Inside a robot's hollow wrist, a welding hose pack must pass a turning steel tube without rubbing on it, and bend over the edge where it enters. With z measured down from the top of the wrist's 38 mm bore, that bore is 25 mm deep, and the tube, 32 mm inside, starts at z = 23 and turns ±200° at up to 610°/s. The part stands still and also stops a 26 mm rotary-joint housing from turning, by its two opposite lugs, 3.6 mm wide and 30.4 mm across, at z = 59 to 70; the pack's other end, 26 mm across, is drawn through it in assembly, and 40 are needed a year.

The hose slides and flexes here all its life, so the surface has to be smooth and slippery: acetal, turned from bar.

The bore is 27 mm, which takes the 26 mm housing and lets the pack's other end through. Outside, the body is 31 mm, leaving 0.5 mm all round inside the turning tube. These two limits fix the wall at 2 mm.

The head is 38.08 mm across and 22 mm long, a light press in the wrist's bore. It ends 1 mm above the turning tube, so nothing rubs. At the top, the bore opens with a 4.5 mm radius, and the pack bends over a round edge.

The body ends at z = 68. Two slots, 4 mm wide and 10 mm deep, are milled across this foot in one pass. They take the housing's lugs with 0.4 mm of play and are open below, so the housing pushes in and draws out along the axis.

The part in build123d (millimetres):

```python
"""Wrist liner. Stands still in the turning tube: the hose pack bends over its round mouth, and its slots hold the swivel's housing.
Here z points up from the wrist's bend axis; the top of the wrist's bore, the brief's z = 0, is at z = -112."""

import math
from types import SimpleNamespace as Sizes
from build123d import *

UP = (0, 0, 1)
DOWN = (0, 0, -1)
FORE = (1, 0, 0)
LEFT = (0, 1, 0)
PRESS = 0.02
LEAD_IN = 0.5
LINER = Sizes(d=31, bore=27, head=38, head_l=22, top=-112, bottom=-180, mouth=4.5, slot=4, slot_l=10)


def at(x, y, z, way=UP):
    """A place whose z axis points the given way."""
    return Plane((x, y, z), x_dir=LEFT if way[0] else FORE, z_dir=way).location


def level(z, way=UP):
    return at(0, 0, z, way)


def row(count, pitch):
    return [(k - (count - 1) / 2) * pitch for k in range(count)]


def polar(r, degrees):
    return r * math.cos(math.radians(degrees)), r * math.sin(math.radians(degrees))


def outline(circles, inset=0):
    """The face inside a band laid anticlockwise round circles (x, y, r); a negative radius is a hollow, 0 a corner."""
    circles = [(Vector(x, y), r - inset) for x, y, r in circles]
    normals = [math.degrees(math.atan2((b - a).Y, (b - a).X) - math.acos((ra - rb) / (b - a).length)) for (a, ra), (b, rb) in zip(circles, circles[1:] + circles[:1])]
    edges = []
    for k, (centre, r) in enumerate(circles):
        first, last, (ahead, r_ahead) = normals[k - 1], normals[k], circles[(k + 1) % len(circles)]
        turn = (last - first) % 360 if r > 0 else -((first - last) % 360)
        if r:
            edges.append(Edge.make_three_point_arc(*(centre + Vector(polar(r, first + turn * f)) for f in (0, 0.5, 1))))
        edges.append(Edge.make_line(centre + Vector(polar(r, last)), ahead + Vector(polar(r_ahead, last))))
    return Face(Wire(edges))


def polygon(points):
    return Face(Wire.make_polygon([Vector(p) for p in points]))


def spun(place, points, mode=Mode.ADD):
    """Revolves (r, z) points about the place's z axis; a third number rounds that corner."""
    face = Plane.XZ * polygon([p[:2] for p in points])
    for r, z, radius in (p for p in points if len(p) == 3):
        face = face.fillet_2d(radius, [face.vertices().sort_by_distance((r, 0, z))[0]])
    add(place * Solid.revolve(face, 360, Axis.Z), mode=mode)


def prism(place, circles, height, mode=Mode.ADD, taper=0, inset=0):
    face = outline(circles, inset)
    add(place * (Solid.extrude_taper(face, (0, 0, height), taper) if taper else Solid.extrude(face, (0, 0, height))), mode=mode)


def stepped(z, steps, out):
    """The (r, z) line of (diameter, end) steps from z on, with a lead-in at each edge; out is 1 outside, -1 in a bore."""
    points, radii = [], [-out * math.inf, *(d / 2 for d, _ in steps), -out * math.inf]
    for k, (d, end) in enumerate(steps):
        r = d / 2
        before, after = (r > 0 and out * (r - other) > LEAD_IN for other in (radii[k], radii[k + 2]))
        points += [(r - out * LEAD_IN, z), (r, z + LEAD_IN)] if before else [(r, z)]
        points += [(r, end - LEAD_IN), (r - out * LEAD_IN, end)] if after else [(r, end)]
        z = end
    return points


def turned(z, outside, inside=()):
    """A turned body along z, from steps of (diameter, end)."""
    spun(Pos(), stepped(z, outside, 1) + stepped(z, inside or [(0, outside[-1][1])], -1)[::-1])


def bell_mouth(d, z, r):
    """Rounds the upper end of a turned bore."""
    collar = Solid.make_cylinder(d / 2 + r, r, Plane.XY.offset(z - r))
    add(collar - Solid.make_torus(d / 2 + r, r, Plane.XY.offset(z - r)), mode=Mode.SUBTRACT)


def pocket(place, circles, depth, over=0):
    prism(place * Pos(0, 0, -depth), circles, depth + over + 1, Mode.SUBTRACT)


s = LINER
with BuildPart() as liner:
    turned(s.bottom, [(s.d, s.top - s.head_l), (s.head + 4 * PRESS, s.top)], [(s.bore, s.top)])
    bell_mouth(s.bore, s.top, s.mouth)
    pocket(level(s.bottom, DOWN), [(0, v, s.slot / 2) for v in row(2, s.head)], s.slot_l)

result = liner.part
```
